A prosthesis simulator needs a link between the cuff on the wearer's forearm and the shell over the wearer's hand, adjustable by 40 mm by hand. Take as datum the corner where the undersides of its two seats meet. The shell's seat runs level forward from there, with two 4 mm rivets 9 and 45 mm ahead. The cuff's seat slopes down to the rear at 8 degrees. Two M5 clamping knobs stand square on it, 20.5 and 60.5 mm behind the corner at the shortest setting; lengthening moves the link forward under them. At the longest setting, 1 kg in the artificial hand bends the link with 6 N m at the front knob. It works indoors, close to sweating skin, and 20 are needed a year.

The link must slide under two fixed studs and carry 6 N m without staying bent. A flat bar, 20 x 3 mm, does both and lies low on the arm.

One slot, 5.5 mm wide, takes both studs. It runs from 18 to 103 mm behind the corner: 85 mm, less the 40 mm pitch and one 5 mm stud, leaves 40 mm of travel, and the slot's ends are the stops.

Beside the slot 14.5 x 3 mm of steel remains, a section modulus of 21.8 mm³, so 6 N m gives 276 MPa. Annealed stainless would yield at about 210 MPa. Hard-rolled 301 stays elastic and resists sweat.

The outline, slot and two 4.1 mm rivet holes are cut by laser in one go, and the 8 degrees are set on the brake. Hard-rolled steel dislikes tight bends, so the inside radius is 12 mm, four times the thickness. The outer corners are rounded to 6 mm.

The model, in build123d:

```python
"""Splint bar. The underside's corner is the origin; the slotted leg runs back and down from it."""

import math
from build123d import *

def polar(radius, degrees, about=(0, 0)):
    return about[0] + radius * math.cos(math.radians(degrees)), about[1] + radius * math.sin(math.radians(degrees))


CLEAR = {2: 2.4, 2.5: 2.9, 3: 3.4, 4: 4.5, 5: 5.5}
BAR_W, BAR_T, BAR_RISE, BAR_BEND_R, BAR_CORNER_R = 20, 3, 8, 12, 6
BAR_REAR, BAR_FRONT = 108, 52
SPLINT_TRAVEL = 40
KNOB_PITCH = 40
KNOB_FRONT = -20.5
KNOBS = (KNOB_FRONT - KNOB_PITCH, KNOB_FRONT)
BAR_RIVETS = (9, 45)
BAR_RIVET_HOLE = 4.1
STRIP_X = sum(KNOBS) / 2
SLOT_X, SLOT_L = STRIP_X - SPLINT_TRAVEL / 2, KNOB_PITCH + SPLINT_TRAVEL - 0.5

slotted = Plane(Rot(0, -BAR_RISE, 0))
with BuildPart() as bar:
    with BuildSketch(Plane.XZ) as side:
        rear, up = polar(BAR_REAR, 180 + BAR_RISE), polar(BAR_T, 90 + BAR_RISE)
        Polygon(rear, (0, 0), (BAR_FRONT, 0), (BAR_FRONT, BAR_T), (-BAR_T * math.tan(math.radians(BAR_RISE / 2)), BAR_T), (rear[0] + up[0], rear[1] + up[1]), align=None)
        for y, radius in ((0, BAR_BEND_R), (BAR_T, BAR_BEND_R + BAR_T)):
            fillet(side.vertices().sort_by_distance((0, y, 0))[0], radius)
    extrude(amount=BAR_W / 2, both=True)
    fillet([e for e in bar.edges() if abs(e.length - BAR_T) < 1e-3 and abs(e.center().X) > 20], BAR_CORNER_R)
    with BuildSketch(slotted):
        with Locations((SLOT_X, 0)):
            SlotCenterToCenter(SLOT_L, CLEAR[5])
    extrude(amount=6, both=True, mode=Mode.SUBTRACT)
    with Locations(*[(x, 0, BAR_T) for x in BAR_RIVETS]):
        Hole(BAR_RIVET_HOLE / 2)

result = bar.part
```
